Lightning current of 50 kA (0.625 MJ/Ω) leaves a spark gap through this contact, which plugs into spring jaws 11 mm wide, set for 1.5 mm of thickness, and must also lead the gap's heat to a circuit board that trips a warning. Heights count from the plug's deck and offsets from the middle of its 11.2 mm slot: the jaws grip at -5.3 mm, with a floor at -10.9 mm, and the gap's axis lies at 14.0 mm, 4.1 mm to the rear, where a cap with an M22 thread and a 27 mm flange clamps the contact on the 27 mm casing at about 40 Nm. The board's underside is at 31.2 mm, with a 3.1 mm solder hole 4.7 mm to the front and a heat-collecting field 2 to 9 mm to the rear, reaching 8 mm inward over the casing; walls stand 8.3 mm in front up to a height of 8.2 mm, 9.6 mm in front above that, and 17.8 mm behind. Yearly quantity: 30,000.

Since the cap screws into the casing at this end, the contact is made as a ring that the cap clamps, which saves a screw. It is stamped from 1.5 mm copper and silvered.

**Ring.** The 22.2 mm hole lets the M22 thread through. The ring follows the 27 mm casing and is 2.3 mm wide at its narrowest. Current enters over its whole face, about 160 mm² on the casing's side, and 40 Nm presses it with about 40 / (0.2 x 0.022) = 9.1 kN. In front the outline steps in below 8.2 mm, to pass the lower wall.

**Plug end.** 11 x 1.5 mm is the smallest section that carries the whole current. An impulse warms it by 0.625e6 x 1.8e-8 / ((16.5e-6)² x 3.45e6) = 12 K. The ring's two sides share the current: even half of it through 2.3 x 1.5 mm would warm that spot by 0.25 x 0.625e6 x 1.8e-8 / ((3.45e-6)² x 3.45e6) = 68 K, which copper bears. Shoulders on the deck draw it out with the plug.

**Heat.** A shelf 6.5 mm wide rises from the ring and bends 7.5 mm inward under the board. Solid copper thus leads from the hot casing to the board's heat-collecting field. The shelf must be soldered to that field, as 0.1 mm of air between them would cost about 90 K per watt. A separate 2.4 mm tab is soldered through the board.

CAD program (build123d, mm):

```python
"""Neutral blade. A ring lug that the cap clamps on the casing; its shelf leads the gap's heat under the board's heat-collecting field.
x runs to the rear, y up and z outward from the casing's face. The deck lies at y = 23.8, the middle of its slot at x = -6.8."""

from build123d import *

CUT = Mode.SUBTRACT
BLADE_Y = -6.8
BLADE_W = 11
BLADE_T = 1.5
BLADE_TIP_Z = 13.2
DECK_Z = 23.8
RIM_Z = 32
RIM_Y = (15.1, 16.5)
GAP_Y, GAP_Z = -2.7, 37.8
CASING_D = 27
CAP_THREAD = 22
BOARD_Z = 55
BOARD_T = 1.6
BOARD_TOP = BOARD_Z + BOARD_T
BLADE_TAB_Y = -11.5
BLADE_TAB_W = 2.4
SHELF_Y, SHELF_L, SHELF_R = (-4.5, 2), 7.5, 1.2
SHELF_LINE = [(BOARD_Z - 5, BLADE_T / 2), (BOARD_Z - BLADE_T / 2, BLADE_T / 2), (BOARD_Z - BLADE_T / 2, -SHELF_L)]


def around(middle, size):
    return middle - size / 2, middle + size / 2


def outline(points, mode=Mode.ADD):
    """A polygon that faces up, whichever way round its points run."""
    area = sum(a[0] * b[1] - b[0] * a[1] for a, b in zip(points, points[1:] + points[:1]))
    Polygon(*(points if area > 0 else points[::-1]), align=None, mode=mode)


def strip(line, thickness, radius, width, plane=Plane.XZ):
    """A bent strip along its middle line, with one inside radius or one for each bend."""
    radii = radius if isinstance(radius, list) else [radius] * (len(line) - 2)
    with BuildSketch(plane) as side:
        with BuildLine():
            FilletPolyline(*line, radius=[r + thickness / 2 for r in radii])
        trace(line_width=thickness)
    extrude(side.sketch, width / 2, both=True)


def blade_outline(back):
    """A flat blade from its tip up the `back` edge, over the tab and down the front; x runs to the rear and y up."""
    (near, far), (left, right), front = around(BLADE_Y, BLADE_W), around(BLADE_TAB_Y, BLADE_TAB_W), 0.3 - RIM_Y[0]
    return [(far - 1.2, BLADE_TIP_Z), (far, BLADE_TIP_Z + 1.5), (far, DECK_Z), *back,
            (right, BOARD_Z), (right, BOARD_TOP + 1.2), (left, BOARD_TOP + 1.2), (left, BOARD_Z), (front, BOARD_Z),
            (front, DECK_Z), (near, DECK_Z), (near, BLADE_TIP_Z + 1.5), (near + 1.2, BLADE_TIP_Z)]


_front, _back = around(GAP_Y, CASING_D)
_crest = GAP_Z + CASING_D / 2
LUG_OUTLINE = blade_outline([(GAP_Y + 5.5, DECK_Z), (_back, GAP_Z - 6), (_back, GAP_Z + 6.5), (GAP_Y + 6.5, _crest),
                             (SHELF_Y[0] - 1.6, _crest), (SHELF_Y[0] - 1.6, BOARD_Z)])
LUG_OUTLINE[-4:-4] = [(_front, GAP_Z + 6), (_front, GAP_Z - 2.3), (0.3 - RIM_Y[0], RIM_Z)]
LUG_HOLE = CAP_THREAD + 0.2

with BuildPart() as blade:
    with BuildSketch():
        outline(LUG_OUTLINE)
        with Locations((GAP_Y, GAP_Z)):
            Circle(LUG_HOLE / 2, mode=CUT)
    extrude(amount=BLADE_T)
    strip(SHELF_LINE, BLADE_T, SHELF_R, SHELF_Y[1] - SHELF_Y[0], Plane.YZ.offset(sum(SHELF_Y) / 2))

result = blade.part
```
